The wrist of a small robot tilts by a flat stepper motor and a strain wave gear. This part joins motor, gear and the arm's fork. Datum: motor axis, z = 0 on the motor's face.

- Motor: pilot 22 mm across and 2 mm high; M3 threads on a 31 mm square.
- Gear case: mounts at z = 5, spigot 17 mm across and 2 mm long toward the motor, four M2 clearance holes on a 25 mm circle at 45°.
- The gear's input sits on the motor's shaft, so the two must run true to each other.
- Fork: two ears, flat at z = 5, with M3 clearance holes at (15.5, ±15.5). Screws come from the fork's side and end in the motor.
- The gear's peak torque is 1.4 N m.
- Yearly need: 2.

Running true decides how this is made. The outline is laser-cut from 5 mm 6061-T6. The motor's recess, the gear's seat and all holes are then machined in one set-up, so motor and gear share one centre. A print would creep under screws this small.

The recess is 22.02 mm across and 2.2 mm deep, so the motor seats on its face and not on its pilot. The 17.02 mm hole for the gear's spigot runs on through. Four M2 threads lie just outside the recess, where the plate keeps its full 5 mm. Each carries 1.4 / (4 × 0.0125) = 28 N.

Two ears reach the fork's screws, which clamp fork, plate and motor in one go. Standing 31 mm apart, they take the torque as 1.4 / 0.031 = 45 N each. Away from the ears the plate is only a 30 mm disc.

CAD program (build123d, mm):

```python
"""Gear plate. Centres the tilt's gearhead on its motor and takes the gear's reaction; the motor's two screws clamp it to the fork's ears."""

import math
from build123d import *

DOWEL_PLAY = 0.02
CLEAR = {1.6: 1.8, 2: 2.4, 2.5: 2.9, 3: 3.4, 4: 4.5, 5: 5.5}
NEMA_HOLES = 31
NEMA_PILOT = 22
GEAR_SPIGOT = (17, 2)
GEAR_FLANGE_PCD = 25
GEAR_PLATE_D, GEAR_PLATE_T, GEAR_PLATE_EAR, PILOT_RECESS = 30, 5, 5, 2.2
Z = Vector(0, 0, 1)
CENTRE = [(0, 0)]
ON_BASE = (Align.CENTER, Align.CENTER, Align.MIN)


def polar(r, angle, about=(0, 0)):
    return about[0] + r * math.cos(math.radians(angle)), about[1] + r * math.sin(math.radians(angle))


def ring_of(pcd, first=45, count=4, about=(0, 0)):
    return [polar(pcd / 2, first + k * 360 / count, about) for k in range(count)]


def square_of(side, about=(0, 0), turn=0):
    return ring_of(side * math.sqrt(2), 45 + turn, 4, about)


def site(point, out):
    """A place on a face, with z pointing out of it."""
    return Location(Plane(point, z_dir=out))


def sites(points, z, out=Z):
    return [site((x, y, z), out) for x, y in points]


def disc(d, z0, z1, at=CENTRE, mode=Mode.ADD):
    with Locations(*[(x, y, z0) for x, y in at]):
        Cylinder(d / 2, z1 - z0, align=ON_BASE, mode=mode)


def bore(d, z0, z1, at=CENTRE):
    disc(d, z0, z1, at, Mode.SUBTRACT)


def holes(places, d, depth, above=0):
    with Locations(*[p * Pos(0, 0, -depth) for p in places]):
        Cylinder(d / 2, depth + above, align=ON_BASE, mode=Mode.SUBTRACT)


def lead_in(places, d, size=0.5):
    with Locations(*[p * Pos(0, 0, -size) for p in places]):
        Cone(d / 2, d / 2 + size, size, align=ON_BASE, mode=Mode.SUBTRACT)


def seat(places, d, depth):
    holes(places, d, depth)
    lead_in(places, d)


def slab(plan, z0, z1, mode=Mode.ADD):
    extrude(plan.moved(Pos(0, 0, z0)), z1 - z0, dir=Z, mode=mode)


def pear(r0, r1, length, way=0):
    """Two circles, length apart, and their tangents."""
    angle, far = math.degrees(math.acos((r0 - r1) / length)), polar(length, way)
    a, b, c, d = polar(r0, way + angle), polar(r0, way - angle), polar(r1, way - angle, far), polar(r1, way + angle, far)
    with BuildSketch() as plan:
        with BuildLine():
            ThreePointArc(a, polar(r0, way + 180), b)
            Line(b, c)
            ThreePointArc(c, polar(r1, way, far), d)
            Line(d, a)
        make_face()
    return plan.sketch


GEAR_FLANGE_SCREWS, GEAR_PLATE_EARS = ring_of(GEAR_FLANGE_PCD), square_of(NEMA_HOLES)[::3]


def gear_plate_plan():
    with BuildSketch() as plan:
        for way in (-45, 45):
            add(pear(GEAR_PLATE_D / 2, GEAR_PLATE_EAR, NEMA_HOLES / math.sqrt(2), way))
        Rectangle(NEMA_HOLES / 2 + GEAR_PLATE_EAR, NEMA_HOLES, align=(Align.MIN, Align.CENTER))
    return plan.sketch


with BuildPart() as plate:
    slab(gear_plate_plan(), 0, GEAR_PLATE_T)
    bore(GEAR_SPIGOT[0] + DOWEL_PLAY, 0, GEAR_PLATE_T)
    seat(sites(CENTRE, 0, -Z), NEMA_PILOT + DOWEL_PLAY, PILOT_RECESS)  # NEMA 17 pilot
    bore(2, 0, GEAR_PLATE_T, GEAR_FLANGE_SCREWS)  # tapped M2
    bore(CLEAR[3], 0, GEAR_PLATE_T, GEAR_PLATE_EARS)

result = plate.part
```
